Background: a drum carrier hangs on the player's shoulders by two curved metal hooks, and each needs a cushion inside.

The hook, from front to back:
- a straight front, then a curve of 155 degrees at 109 mm inside radius, then a straight tail of 40 mm;
- 40 mm wide throughout, with 18 mm corner radii at the tail's end.

What the cushion must do:
- cover the curve and the tail, and keep the hook's edges off the neck and arm;
- carry 70 N at each step for hours, perhaps on only 100 mm of the curve;
- leave at least 190 mm of opening for the shoulder;
- stay dry inside in sweat and rain.

Two per carrier, so 6,000 a year.

With 70 N on 100 mm of a 43 mm wide pad, the pressure is about 16 kPa. Closed-cell foam can carry that and takes up no water. I choose 8 mm: it brings the curve's radius from 109 to 101 mm and leaves an opening of 202 mm.

The pad is a plain strip, die-cut from sheet and glued into the hook, where it takes up the curve. It starts 6 mm before the bend, so the chest meets foam where the hook begins to turn, and runs 1.5 mm past the end of the tail.

At 43 mm it is also 1.5 mm wider than the metal on each side, which keeps the edges off the neck. The tail end is rounded by 19.5 mm to follow the hook, and the front corners by 4 mm.

CAD program (CadQuery, mm):

```python
"""Shoulder pad."""

import math

import cadquery as cq

BAR_WIDE = 40
PAD_OVER = 1.5
HOOK_FRONT = 86
HOOK_R = 109
HOOK_ARC = 155
HOOK_TAIL = 40
HOOK_PAD = 8
HOOK_PAD_FRONT = 6

thick = HOOK_PAD
wide = BAR_WIDE + 2 * PAD_OVER
bend_x = HOOK_FRONT - BAR_WIDE / 2
front_x = bend_x - HOOK_PAD_FRONT
inner_r = HOOK_R - thick
tail = HOOK_TAIL + PAD_OVER


def on_hook(radius, turn, along=0):
    """A point after a bend of turn degrees and a straight of length along."""
    a = math.radians(turn)
    return (
        bend_x + radius * math.sin(a) + along * math.cos(a),
        -HOOK_R + radius * math.cos(a) - along * math.sin(a),
    )


layer = (
    cq.Workplane("XZ")
    .moveTo(front_x, -thick)
    .lineTo(bend_x, -thick)
    .threePointArc(on_hook(inner_r, HOOK_ARC / 2), on_hook(inner_r, HOOK_ARC))
    .lineTo(*on_hook(inner_r, HOOK_ARC, tail))
    .lineTo(*on_hook(HOOK_R, HOOK_ARC, tail))
    .lineTo(*on_hook(HOOK_R, HOOK_ARC))
    .threePointArc(on_hook(HOOK_R, HOOK_ARC / 2), (bend_x, 0))
    .lineTo(front_x, 0)
    .close()
    .extrude(wide / 2, both=True)
)

# corners of the tail, then of the front
across_tail = cq.Vector(math.sin(math.radians(HOOK_ARC)), 0, math.cos(math.radians(HOOK_ARC)))
layer = layer.edges(cq.selectors.ParallelDirSelector(across_tail)).fillet(wide / 2 - 2)
layer = layer.edges("|Z").fillet(4)

result = layer
```
